Fairing over the front half of a drone's straight fuselage.

- Datum: its front seam, x aft; heights from the lower edge. The next fairing starts at x 163.
- Both neighbours have the same section: 132 mm wide, 111 mm high, round-roofed.
- M3 screws in both flanks at x 6.5 and 156.5, 14 mm up.
- Equipment up to 90 mm wide rises through the roof line from x 39 to the rear seam. From x 134 to 156 a switch on its right side stands 4 mm further out. Two antenna leads drop in at x 24, up to 28 mm off centre.
- A 22 mm square arm, turned 30° about its own length, leaves each side at x 153, 76 mm up.
- The fairing must come off with arms and equipment in place. The fairing ahead of it is removed first.
- The electronics inside need some air.
- It carries air load only. Make two a year.

The equipment and the arms decide this shape: the roof has to be open from the antenna leads back to the rear seam. The opening starts at x 19 and is about 91 mm wide at its narrowest, just enough to pass the 90 mm equipment. Its sides flare so that the cut edges stand square to the curved skin.

That leaves two flanks joined only at the front. An 18 mm long bow there thickens the roof to 5.2 mm and ties them together.

Each flank is notched from x 134 back and from 56 mm up, open to the top. The turned arm reaches 15 mm either side of its axis, so it clears the notch by 4 mm in front and 5 mm below. The flank runs on under the arm, so the shell first slides about 25 mm forward to clear it, then lifts away. Two 20 × 6 mm slots a side let air in.

The wall is 1.2 mm PA12, powder-printed upright on a seam and painted. No mould would pay at this volume.

CAD program (FreeCAD, mm):

```python
"""Front shell.

The front seam is at x = -153 and the rear seam at x = 10. The shell's lower edge is at z = 0, but shell_screw_z, notch_z
and the heights of the vents count from 164 mm below it.
"""

import math

import FreeCAD as App
import Part
from FreeCAD import Vector

half_beam, fullness = 66, 3.2
hull_height = 111
sill_z = 164  # lower edge of the shells
skin = 1.2
seam_gap = 0.4
seam_bow = 4  # the roof is this much thicker at the front seam
front_seam = -153
middle_seam = 10
hatch_front, hatch_rear, hatch_half, hatch_sill = -134, 52, 45.5, 97.5
notch_front, notch_rear, notch_z = -19, 34, 220
vents = [(-115, 245, 20), (-80, 245, 20), (92, 183, 20), (147, 246, 12)]  # x, z, length
vent_height = 6
sill_notches, sill_notch = [-121, 138], (9, 16)
shell_screw_z, shell_screw_x = 178, 6.5
m3_clear = 3.4
SIDES = (1, -1)
UP = Vector(0, 0, 1)


def spline(points, first, last):
    """A cubic spline through evenly timed points, with the given end derivatives."""
    n = len(points) - 1
    poles = [points[0], points[0] + first * (1 / 3)] + points[1:-1] + [points[-1] - last * (1 / 3), points[-1]]
    for sweep in range(60):  # settles the inner poles so that the curve meets every point
        for i in range(1, n):
            a = 1 / 4 if i == 1 else 1 / 6
            b = 1 / 4 if i == n - 1 else 1 / 6
            poles[i + 1] = (points[i] - poles[i] * a - poles[i + 2] * b) * (1 / (1 - a - b))
    curve = Part.BSplineCurve()
    curve.buildFromPolesMultsKnots(poles, [4] + [1] * (n - 1) + [4], [float(k) for k in range(n + 1)], False, 3)
    return curve.toShape()


def arch(x, half, height, base=0):
    """The fuselage's section at x: upright flanks under a full, round roof; flat below."""
    turns = [math.pi * k / 16 for k in range(17)]
    reach = [(abs(math.cos(t)) ** fullness + abs(math.sin(t)) ** fullness) ** (-1 / fullness) for t in turns]
    points = [Vector(x, half * r * math.cos(t), base + height * r * math.sin(t)) for r, t in zip(reach, turns)]
    rise = Vector(0, 0, height * math.pi / 16)
    return Part.Wire([spline(points, rise, rise * -1), Part.makeLine(points[-1], points[0])])


def room(x, wall, drop=0):
    """The section inside a wall, open at the sill; drop lowers its roof."""
    return Part.Face(arch(x, half_beam - wall, hull_height - wall - drop + 1, -1))


def rounded(x, y, length, width, radius, z=0):
    """A rectangle with round corners, centred on x, y."""
    a, b = length / 2 - radius, width / 2 - radius
    corners = [(a, b, 0), (-a, b, 90), (-a, -b, 180), (a, -b, 270)]
    arcs = [Part.makeCircle(radius, Vector(x + u, y + v, z), UP, turn, turn + 90) for u, v, turn in corners]
    edges = []
    for arc, following in zip(arcs, arcs[1:] + arcs[:1]):
        edges += [arc, Part.makeLine(arc.valueAt(arc.LastParameter), following.valueAt(following.FirstParameter))]
    return Part.Wire(edges)


def slot(x, y, length, width):
    """A slot along x, centred on x, y."""
    r = width / 2
    a = length / 2 - r
    return Part.Wire([
        Part.makeCircle(r, Vector(x + a, y, 0), UP, -90, 90),
        Part.makeLine(Vector(x + a, y + r, 0), Vector(x - a, y + r, 0)),
        Part.makeCircle(r, Vector(x - a, y, 0), UP, 90, 270),
        Part.makeLine(Vector(x - a, y - r, 0), Vector(x + a, y - r, 0)),
    ])


def across(profile):
    """A cutter through both flanks; the profile's y becomes the height."""
    cutter = Part.Face(profile).extrude(Vector(0, 0, 2 * (half_beam + 1)))
    cutter.translate(Vector(0, 0, -(half_beam + 1)))
    cutter.rotate(Vector(0, 0, 0), Vector(1, 0, 0), 90)
    return cutter


start = front_seam
end = middle_seam
bow_from = front_seam + seam_gap / 2
bow_to = hatch_front - 0.5

along = Vector(bow_to - bow_from, 0, 0)
bow = room(bow_from, skin / 2).extrude(along).cut(room(bow_from, skin, seam_bow).extrude(along))
bow = bow.common(Part.makeBox(bow_to - bow_from + 2, 2 * half_beam, hull_height,
                              Vector(bow_from - 1, -half_beam, 0.6 * hull_height)))

shell = Part.Face(arch(start + seam_gap / 2, half_beam, hull_height)).extrude(Vector(end - start - seam_gap, 0, 0))
shell = shell.cut(room(start, skin).extrude(Vector(end - start, 0, 0)))
shell = shell.fuse(bow).removeSplitter()

# the hatch flares, so that its edges stand square to the skin
hatch = Part.makeLoft([
    rounded((hatch_front + hatch_rear) / 2, 0, hatch_rear - hatch_front, 2 * (hatch_half + rise), 8, hatch_sill + rise)
    for rise in (-2, hull_height)
], True, True)
shell = shell.cut(hatch)

shell = shell.cut(across(rounded((notch_front + notch_rear) / 2, notch_z - sill_z + hull_height / 2,
                                 notch_rear - notch_front, hull_height, 10)))
for x, z, length in vents:
    shell = shell.cut(across(slot(x, z - sill_z, length, vent_height)))
for x in sill_notches:
    shell = shell.cut(across(rounded(x, 0, sill_notch[0], 2 * sill_notch[1], 3)))

# screws on both flanks, about the sill line
for x in (start + shell_screw_x, end - shell_screw_x):
    for s in SIDES:
        shell = shell.cut(Part.makeCylinder(m3_clear / 2, 4, Vector(x, s * (half_beam + 1), shell_screw_z - sill_z),
                                            Vector(0, -s, 0)))

result = shell.removeSplitter()
Part.show(result)
```
